The upper arm of a robot turns in a forked shoulder about axis J2. This part closes the fork's far side: it holds the second bearing and stops the joint. Datum: J2; x forward, y up, z outward from the housing's flat face; mm.

- Bearing: 37 outside, z 3 to 10, free to slide along J2.
- Stop: a pin on the arm with a 25 buffer on radius 45, reaching z 14. It must touch at −40.5° and 140.5° from x, with 3.5 kN.
- Housing: M4 threads at (−90,−187), (22,−187), (20,−90), (−10,−69), (−64,−56); 4 mm dowel at (−62,−188). Outline: radius 68 about J2, foot from x −103 to 43.
- Neck below y −193: no contact.
- Motor: 60 square about (−55,−134), reaching z 32.
- Cable cover outside: M3 at (0,62), (34,−73), (36,−184), (−97,−167), (−76,−72).
- Cable clips: M3 at (−9,−180), (13,−72).
- Gauge pin: 6 at (−20,−50).
- Yearly need: 40.

The stop sets the thickness. The plate is 14 mm, as deep as the buffer reaches, so 3.5 kN spreads over 25 × 14 mm, about 10 MPa. The slot is 27 mm wide and keeps 7.5 mm of full-depth metal behind each end, where the buffer strikes. Along its sides it keeps at least 9.5 mm, except at the cover's thread at (0,62), which leaves 2 mm where no buffer presses.

The cheek is milled from 6061-T6 plate, since 40 a year would not repay a casting pattern. Away from the bearing, slot and screws it is pocketed to 6 mm, and a window lets the motor and cables through.

The bearing's bore is 10.5 mm deep, half a millimetre more than the bearing needs, with a 35 mm hole behind it. The bore is finished to H7: the bearing can slide, and it also centres the cheek. The dowel therefore enters a slot that points at J2: it sets the angle and does not fight the bearing. For the same reason the lower edge is cut 0.5 mm clear of the neck.

Five M4 screws clamp 8 mm of metal, with their heads sunk below the outer face.

CAD program (build123d, mm):

```python
"""Shoulder cheek. J2 is the Z axis, and outward is -Z: the brief's z 0 lies at Z -46 here, and its z 14 at Z -60."""

import math
from collections import namedtuple
from functools import cache
from build123d import *

J2_FORWARD, J2_HEIGHT = 36, 389
RANGE = {"J1": (-175, 175), "J2": (-130, 50), "J3": (-120, 50), "J4": (-175, 175), "J5": (-120, 120), "J6": (-180, 180)}
STOP_BITE = 0.5  # degrees past the range, where the buffers of J2 and J3 first touch
ZERO_PIN_D = 6  # a gauge pin passes through two links when their axis stands at zero
PITCH = {3: 0.5, 4: 0.7, 5: 0.8}
CLEARANCE = {3: 3.4, 4: 4.5, 5: 5.5}
COUNTERBORE = {3: 6, 4: 8, 5: 9.5}
DOWEL_D, DOWEL_L = 4, 12  # ISO 2338
LEAD_IN = 0.5
PRESS = 0.02  # off a reamed hole that holds a pin; the hole that slips over a dowel is as much over
DOWEL_FREE = DOWEL_D + PRESS
DOWEL_HOLE_L = DOWEL_L / 2 + 1
DOWEL_SLOT = 1  # travel in the slot of a dowel that only clocks a piece
WALL = 3.5  # of the housings
WEB = 6  # floor left under the pockets, which also takes the threads of the cable clips
BOSS_R, LAND_R = 4.5, 5.5  # round a thread and round a counterbore in a wall
DEEP_R = 10.5
SHALLOW_R = 5.5
DRUM_R = 80
NECK_LOW = 151
NECK_H = 45
HALF, CHEEK = 46, 60  # inner and outer faces of the shoulder's cheeks
SWING_GAP, CHEEK_SCREW_SEAT = 2, -54
Cover = namedtuple("Cover", "rounds depth chamfer terraces screws seat crease")
SHOULDER_FOOT = NECK_LOW + NECK_H - J2_HEIGHT
NECK_GAP = 0.5  # the far cheek and its cover stand clear of the neck, so that the bearing alone centres them
SHOULDER = Cover(
    rounds=((-91, SHOULDER_FOOT + 12, 12), (31, SHOULDER_FOOT + 12, 12), (-54, -145, 100), (63, -80, -24), (0, 0, 68), (-121, -30, -55), (-58, -113, 45)),
    depth=24, chamfer=10, terraces=(2, 6, 10), seat=6,
    screws=((0, 62), (34, -73), (36, -184), (-97, -167), (-76, -72)),
    crease=((-22, -200), (-2, -110), (70, -18)))
FRONT_TOP = -125
FRONT_DOME_R = 220
SHOULDER_THROAT = ((-110, -50), (-40, -50), (0, -63), (110, -86), (110, 80), (-110, 80))  # what the upper arm sweeps
SHOULDER_FLOOR = 8
SHOULDER_CHEEK_SCREWS, SHOULDER_DOWEL = ((-90, -187), (22, -187), (20, -90), (-10, -69), (-64, -56)), (-62, -188)
ARM_R = 62
ARM_HALF = HALF - SWING_GAP
LID_T = 6
STOP_R = 45
BUFFER = (11.5, 25, 16)
STOP_SLOT = 27
STOP_ANGLE = {"J2": 90, "J3": 45}
CHEEK_HUB_R, STOP_LAND_R = 26, 21  # the cheek keeps its full thickness round the bearing and the slot
ARM_ZERO = (-20, -50)
BEARING_D = 37
BEARING_W = 7
RING_NECK_L = 11
SHOULDER_CLIPS = ((-9, -180, 90), (13, -72, 0))
HANGING = (Align.CENTER, Align.CENTER, Align.MAX)
FLIP = Rot(180, 0, 0)


def above(points, z=0, frame=Location()):
    """Places for holes and screws that enter from +Z."""
    return [frame * Pos(x, y, z) for x, y in points]


def below(points, z=0, frame=Location()):
    """Places for holes and screws that enter from -Z."""
    return [frame * Pos(x, y, z) * FLIP for x, y in points]


FRONT_DOME_AT = (DRUM_R - J2_FORWARD - FRONT_DOME_R, FRONT_TOP)


@cache
def outline(rounds, inset=0):
    """Arcs on the rounds, joined by their common tangents."""
    rounds = [(Vector(x, y), r - inset) for x, y, r in rounds]
    tangents = []
    for (a, ra), (b, rb) in zip(rounds, rounds[1:] + rounds[:1]):
        outward = (b - a).normalized().rotate(Axis.Z, -math.degrees(math.acos((ra - rb) / (b - a).length)))
        tangents.append((a + outward * ra, b + outward * rb))
    with BuildSketch() as shape:
        with BuildLine():
            for (start, end), (following, _) in zip(tangents, tangents[1:] + tangents[:1]):
                Line(start, end)
                TangentArc(end, following, tangent=end - start)
        make_face()
    return shape.sketch


def pocket(area, radius, lands=(), land_r=LAND_R):
    """An area less the lands round its screws, with the corners that a cutter leaves."""
    with BuildSketch() as shape:
        add(area)
        if lands:
            with Locations(*lands):
                Circle(land_r, mode=Mode.SUBTRACT)
    return Sketch([Face(face.outer_wire().offset_2d(-radius).offset_2d(radius), face.inner_wires()) for face in shape.faces() if face.area > 8 * radius ** 2])


def shoulder_body(inset=0):
    """The shoulder between its cheeks, before its front is rounded: its outline less what the upper arm sweeps."""
    with BuildSketch() as swept:
        Polygon(*SHOULDER_THROAT, align=None)
        Circle(ARM_R + SWING_GAP)
    with BuildSketch() as shape:
        add(outline(SHOULDER.rounds, inset))
        with Locations((0, SHOULDER_FOOT)):
            Rectangle(ARM_R, -SHOULDER_FOOT, align=Align.MIN)
        add(offset(swept.sketch, inset, mode=Mode.PRIVATE) if inset else swept.sketch, mode=Mode.SUBTRACT)
    return shape.sketch


def over_neck():
    """The strip that the shoulder's far cheek and its cover leave free."""
    with BuildSketch() as shape:
        with Locations((0, SHOULDER_FOOT)):
            Rectangle(4 * DRUM_R, 2 * NECK_GAP)
    return shape.sketch


def stop_track(joint, way):
    """The arc on which a buffer runs in its cheek, about the joint."""
    short = math.degrees((STOP_SLOT - BUFFER[1]) / 2 / STOP_R) - STOP_BITE
    start, end = sorted(STOP_ANGLE[joint] + way * angle for angle in RANGE[joint])
    return Edge.make_circle(STOP_R, start_angle=start + short, end_angle=end - short)


@cache
def shoulder_room():
    reach = FRONT_DOME_R - DRUM_R + math.sqrt(DRUM_R ** 2 - HALF ** 2) - WALL
    with BuildSketch() as shape:
        with Locations(FRONT_DOME_AT):
            Circle(reach)
            Rectangle(2 * reach, -SHOULDER_FOOT, align=(Align.CENTER, Align.MAX))
        add(shoulder_body(WALL), mode=Mode.INTERSECT)
        with Locations((0, SHOULDER_FOOT)):
            Rectangle(4 * DRUM_R, 2 * SHOULDER_FLOOR, mode=Mode.SUBTRACT)
    return pocket(shape.sketch, DEEP_R, (*SHOULDER_CHEEK_SCREWS, SHOULDER_DOWEL), BOSS_R)


def layer(sketch, low, high, mode=Mode.ADD):
    extrude(Pos(0, 0, low) * sketch, high - low, dir=(0, 0, 1), mode=mode)


def bore(places, diameter, depth):
    with Locations(*places):
        Cylinder(diameter / 2, depth, align=HANGING, mode=Mode.SUBTRACT)


def seat(places, diameter, depth):
    """A bore that fits, with its lead-in."""
    bore(places, diameter, depth)
    with Locations(*places):
        Cone(diameter / 2 - LEAD_IN, diameter / 2 + LEAD_IN, 2 * LEAD_IN, align=HANGING, mode=Mode.SUBTRACT)


def tapped(places, size, depth, blind=True):
    bore(places, size, depth)
    if blind:
        bore(places, size - PITCH[size], depth + 3 * PITCH[size])


def screw_holes(places, size, depth, sunk=0):
    """Clearance holes under the places where the heads bear, counterbored as far above them as given."""
    bore(places, CLEARANCE[size], depth)
    if sunk:
        bore([place * FLIP for place in places], COUNTERBORE[size], sunk)


def dowel_slot(place, centre, depth):
    """For a dowel that only clocks a piece; it points at the dowel or the bearing that centres it."""
    aim = (place.inverse() * centre).position
    with BuildSketch(Plane(place)) as slot:
        SlotCenterToCenter(DOWEL_SLOT, DOWEL_FREE, rotation=math.degrees(math.atan2(aim.Y, aim.X)))
    extrude(slot.sketch, -depth, mode=Mode.SUBTRACT)


def cheek_features(fork, centre, track, faces, lands, bearing_end, screws, dowel, zero):
    """Pockets, stop slot, bearing bore and holes. The cheek slides over its bearing, which centres it, and one dowel clocks it."""
    outer, floor, inner, sole = faces
    with BuildSketch() as field:
        add(outline(fork.rounds, WALL))
        with Locations(centre):
            Circle(CHEEK_HUB_R, mode=Mode.SUBTRACT)
            SlotArc(track, 2 * STOP_LAND_R, mode=Mode.SUBTRACT)
    with BuildSketch() as slot:  # its ends are the hard stops
        with Locations(centre):
            SlotArc(track, STOP_SLOT)
    layer(pocket(field.sketch, SHALLOW_R, lands), outer, floor, Mode.SUBTRACT)
    layer(slot.sketch, outer, inner, Mode.SUBTRACT)
    seat(above([centre], inner), BEARING_D, inner - bearing_end + LEAD_IN)
    bore(above([centre], inner), BEARING_D - 2, inner - outer)
    screw_holes(below(screws, CHEEK_SCREW_SEAT), 4, CHEEK, sunk=CHEEK)
    dowel_slot(Pos(*dowel, sole), Pos(*centre), DOWEL_HOLE_L)
    bore(above([zero], inner, Pos(*centre)), ZERO_PIN_D, inner - outer)
    tapped(below(fork.screws, outer), 3, 8)


lands, posts = (*SHOULDER.screws, *SHOULDER_CHEEK_SCREWS, SHOULDER_DOWEL), tuple(clip[:2] for clip in SHOULDER_CLIPS)
with BuildPart() as cheek:
    layer(outline(SHOULDER.rounds), -CHEEK, -HALF)
    layer(over_neck(), -CHEEK, -HALF, Mode.SUBTRACT)
    layer(pocket(offset(shoulder_room(), -WALL, mode=Mode.PRIVATE), DEEP_R, lands + posts, LAND_R + 1), -CHEEK, -HALF, Mode.SUBTRACT)
    cheek_features(SHOULDER, (0, 0), stop_track("J2", 1), (-CHEEK, -HALF - WEB, -HALF, -HALF), lands,
                   LID_T - ARM_HALF - RING_NECK_L - BEARING_W, SHOULDER_CHEEK_SCREWS, SHOULDER_DOWEL, ARM_ZERO)
    tapped(above(posts, -HALF), 3, WEB, blind=False)

result = cheek.part
```
